In a planetary reducer, a gear carrier slides down over the splined end of a sun gear and rests on a shoulder. Something has to stop it from creeping up again. That's your part.

Take the sun's end face as zero. The floor of a round recess in the carrier, 92 mm wide, is level with it. The splined opening in that floor is 75 mm across its widest point. The sun has an M8 thread on its axis, 20 mm deep. The next gear turns 12.3 mm above zero, at another speed, and nothing may touch it.

The gears are straight-cut and give no thrust; allow 500 N upward for shocks. It runs in gear oil. One per reducer, 100 a year.

A flat washer under one screw is enough, since the only force is 500 N of shock. I cut it from C45 sheet, 90 mm outside with a 9 mm hole for an M8 screw.

The diameter follows from the recess and the spline. It has 1 mm to spare all round in the 92 mm recess and laps the 75 mm opening by about 7 mm, so it bears on the carrier's solid floor and not only on the ends of the teeth.

Height is the tight dimension. An M8 socket head is 8 mm high, and the next gear is at 12.3 mm. With a 3 mm washer the head ends at 11 mm and leaves 1.3 mm. Both faces stay as rolled, and no machining is needed.

The model, in FreeCAD:

```python
"""Sun retainer. The sun's end face, zero in the brief, lies at z = 242 (SUN_TOP) here; up is +z."""

import FreeCAD as App
import Part
from FreeCAD import Vector

CLEAR = {3: 3.4, 4: 4.5, 5: 5.5, 6: 6.6, 8: 9, 10: 11, 12: 13.5, 16: 17.5, 20: 22, 24: 25}  # clearance holes
SUN_TOP = 242


def ring(bore, outside, low, high):
    """A square-edged ring about the z axis."""
    r, big = bore / 2, outside / 2
    base = Vector(0, 0, low)
    return Part.makeCylinder(big, high - low, base).cut(Part.makeCylinder(r, high - low, base))


result = ring(CLEAR[8], 90, SUN_TOP, SUN_TOP + 3)
Part.show(result)
```
